An artificial thumb needs a backbone that holds its drive and both its joints. Measure z from the base joint toward the tip and y toward the palm. The base joint turns on a 3 mm pin between cheeks 10.5 mm apart. The end joint, also on a 3 mm pin, is at z = 58, inside a slot 3.1 mm wide. The drive lies at y = -7.5: a 10 mm motor behind z = 23.8, a 7 mm nose 4.5 mm long that is clocked by a 2 mm cross pin, and an M3 screw. Its nut is 5.45 mm across with a 6.2 mm collar, travels 7.5 mm and pushes with 377 N. Two steel links pass at 4.05 mm from the middle plane. The rated 40 N acts at z = 74, and the links then load the frame with about 536 N. 150 are made a year.

Drive and joints must stay in line under load within a slim thumb, so one piece of 7075 aluminium holds them all.

A bulkhead 10.4 mm wide seats the motor's nose. Beyond it the body narrows to 8 mm to pass between the links. Its bore is 6.3 mm for the collar and then 5.5 mm to guide the nut, which leaves 0.85 mm of wall at the thinnest. A 3 mm tongue carries the end joint.

Below the motor runs a spine 8 mm wide and 4.6 mm thick. A groove that clears the motor's shoulder thins it to 3 mm. There the rated load bends it with about 40 x 52 = 2.1 Nm, which with the links' thrust makes some 200 MPa, against a yield near 500 MPa.

It is milled from both flanks, and the drive's bores share one axis from the motor's end.

The part in FreeCAD (millimetres):

```python
"""Thumb frame."""

import math
import FreeCAD as App
import Part
from FreeCAD import Vector

PX = Vector(1, 0, 0)
NX = Vector(-1, 0, 0)
PZ = Vector(0, 0, 1)
RUN = 0.03  # reamed over a dowel that turns
THUMB_RANGE = 60
PIVOT_D = 3
PIN_D = 2
FUSE_LENGTH = 7
GUIDE_D = 5.5
NUT_BELOW = 19
HOME_BORE, HOME_COLLAR = 6.3, (6.2, 1.5)
NOSE_D = 7
NOSE_LENGTH = 4.5
MOTOR_PIN = (3.3, 2.4)  # lies across a groove in the nose: it clocks the drive and holds it on its shoulder
THUMB_LENGTH, THUMB_CRANK = 58, 7.5
FRAME_WIDTH, FRAME_BOSS, FRAME_SPINE, FRAME_EYE, FRAME_TONGUE = 8, 10.4, 2.3, 3.3, 3
BULKHEAD_END, GUIDE_END, GUIDE_BACK, FRAME_ROUNDS = 29.5, 46.2, -11.5, (5, 3)
ROUND_END = BULKHEAD_END + FRAME_ROUNDS[1] + 1.2  # where the guide's rounded back runs out


def flexed(point, angle):
    """(y, z) after turning toward the palm."""
    c, s = math.cos(math.radians(angle)), math.sin(math.radians(angle))
    return point[0] * c + point[1] * s, point[1] * c - point[0] * s


def clevis(pin, line):
    """Where the nut's pin stands on its line for a place of the drive pin."""
    return line, pin[1] - math.sqrt(FUSE_LENGTH**2 - (pin[0] - line) ** 2)


THUMB_PIN = flexed((-THUMB_CRANK, 0), -THUMB_RANGE / 2)
THUMB_DRIVE_PIN = (THUMB_PIN[0], THUMB_LENGTH + THUMB_PIN[1])
THUMB_CLEVIS = clevis(THUMB_DRIVE_PIN, -THUMB_CRANK)
THUMB_SHOULDER = THUMB_CLEVIS[1] - NUT_BELOW - NOSE_LENGTH
THUMB_STROKE = -2 * THUMB_PIN[1]


def bore(d, at, along, depth, sink=0, blind=False):
    """The solid of a hole; a blind reamed one has its drill run on below."""
    mouth = [(sink / 2, 0), (d / 2, (sink - d) / 2)] if sink else [(d / 2, 0)]
    floor = [(0, depth)]
    if blind:
        pilot = d - 0.2
        floor = [(pilot / 2, depth), (pilot / 2, depth + 0.6), (0, depth + 0.6)]
    corners = [(0, 0), *mouth, (d / 2, depth), *floor, (0, 0)]
    profile = Part.Face(Part.makePolygon([Vector(r, 0, z) for r, z in corners]))
    hole = profile.revolve(Vector(0, 0, 0), PZ, 360)
    hole.Placement = App.Placement(Vector(*at), App.Rotation(PZ, along))
    return hole


def cross_bore(d, at, width):
    """A reamed pin hole along X, with its lead-in."""
    return bore(d, (width / 2, *at), NX, width, sink=round(d, 1) + 0.6)


def drive_bores(y, shoulder, step, end):
    """The nut's guide, the wider bore of its collar and the seat of the gearhead's nose."""
    return [bore(GUIDE_D, (0, y, shoulder), PZ, end - shoulder), bore(HOME_BORE, (0, y, shoulder), PZ, step - shoulder),
            bore(NOSE_D, (0, y, shoulder), PZ, NOSE_LENGTH + 0.1, NOSE_D + 0.6, True)]


FRAME_HOLES = [cross_bore(PIVOT_D + RUN, (0, 0), FRAME_BOSS), cross_bore(PIVOT_D + RUN, (0, THUMB_LENGTH), FRAME_TONGUE),
               *drive_bores(-THUMB_CRANK, THUMB_SHOULDER, THUMB_SHOULDER + NOSE_LENGTH + HOME_COLLAR[1] + THUMB_STROKE, GUIDE_END),
               cross_bore(PIN_D, (MOTOR_PIN[0] - THUMB_CRANK, THUMB_SHOULDER + MOTOR_PIN[1]), FRAME_BOSS)]


def outline(z, corners):
    """A level polygon of corners (x, y) or, where square, (x, y, radius)."""
    points = [Vector(c[0], c[1], z) for c in corners]
    bends = []
    for before, point, after, corner in zip(points[-1:] + points[:-1], points, points[1:] + points[:1], corners):
        radius = corner[2] if len(corner) == 3 else 0
        a = (before - point).normalize() * radius
        b = (after - point).normalize() * radius
        bends.append((point + a, point + (a + b) * (1 - math.sqrt(0.5)), point + b, radius))
    edges = []
    for (start, middle, end, radius), onward in zip(bends, bends[1:] + bends[:1]):
        if radius:
            edges.append(Part.Arc(start, middle, end).toShape())
        edges.append(Part.LineSegment(end, onward[0]).toShape())
    return Part.Face(Part.Wire(edges))


def belt(x, wheels):
    """The outline of a belt led anticlockwise round wheels (y, z, radius); radius 0 is a corner."""
    def rim(wheel, heading):
        return Vector(x, wheel[0] + wheel[2] * math.sin(heading), wheel[1] - wheel[2] * math.cos(heading))

    following = wheels[1:] + wheels[:1]
    headings = [math.atan2(v1 - v0, u1 - u0) - math.asin((r1 - r0) / math.hypot(u1 - u0, v1 - v0))
                for (u0, v0, r0), (u1, v1, r1) in zip(wheels, following)]
    edges = []
    for wheel, onward, heading, turned in zip(wheels, following, headings, headings[1:] + headings[:1]):
        end = rim(onward, heading)
        edges.append(Part.LineSegment(rim(wheel, heading), end).toShape())
        if onward[2]:
            turn = (turned - heading) % (2 * math.pi)
            edges.append(Part.Arc(end, rim(onward, heading + turn / 2), rim(onward, turned)).toShape())
    return Part.Face(Part.Wire(edges))


def block(x, y, z):
    """A box between pairs of coordinates."""
    return Part.makeBox(x[1] - x[0], y[1] - y[0], z[1] - z[0], Vector(x[0], y[0], z[0]))


back, spine = -THUMB_CRANK - FRAME_BOSS / 2, FRAME_SPINE
half, radius = FRAME_BOSS / 2, FRAME_ROUNDS[0]
bulkhead = outline(THUMB_SHOULDER, [(-half, back, radius), (half, back, radius), (half, -spine - 0.2), (-half, -spine - 0.2)])
frame = bulkhead.extrude(Vector(0, 0, BULKHEAD_END - THUMB_SHOULDER))
half, radius = FRAME_WIDTH / 2, FRAME_ROUNDS[1]
frame = frame.fuse(block((-half, half), (GUIDE_BACK, -spine), (BULKHEAD_END, GUIDE_END))).removeSplitter()
for side in (1, -1):
    edge = outline(ROUND_END, [(side * 0.5, GUIDE_BACK - 1), (side * 0.5, GUIDE_BACK), (side * half, GUIDE_BACK, radius), (side * half, GUIDE_BACK + radius + 0.1),
                               (side * (half + 1), GUIDE_BACK + radius + 0.1), (side * (half + 1), GUIDE_BACK - 1)])
    frame = frame.cut(edge.extrude(Vector(0, 0, GUIDE_END - ROUND_END)))
    frame = frame.cut(edge.revolve(Vector(0, GUIDE_BACK - 1, ROUND_END), NX, 90))

corners = [(spine, 0), (spine, GUIDE_END), (-spine - 1, GUIDE_END), (-spine - 1, THUMB_SHOULDER), (-spine, THUMB_SHOULDER), (-spine, 0), (spine, 0)]
web = Part.Face(Part.makePolygon([Vector(-FRAME_WIDTH / 2, y, z) for y, z in corners])).extrude(PX * FRAME_WIDTH)
tongue = belt(-FRAME_TONGUE / 2, [(-spine - 1, GUIDE_END, 0), (spine, GUIDE_END, 0), (0, THUMB_LENGTH, FRAME_EYE)]).extrude(PX * FRAME_TONGUE)
boss = Part.makeCylinder(FRAME_EYE + 0.2, FRAME_BOSS, Vector(-FRAME_BOSS / 2, 0, 0), PX)
for solid in (web, tongue, boss):
    frame = frame.fuse(solid).removeSplitter()

frame = frame.cut(block((-10, 10), (-10, -spine), (-10, 10))).removeSplitter()  # the motor passes over the boss
frame = frame.cut(block((-10, 10), (-10, 10), (-10, -3))).removeSplitter()  # and its terminals behind it
frame = frame.cut(Part.makeCylinder(1.6, 20, Vector(-10, -spine, THUMB_SHOULDER - 1.6), PX))  # relief for its shoulder
for hole in FRAME_HOLES:
    frame = frame.cut(hole)

result = frame.removeSplitter()
Part.show(result)
```
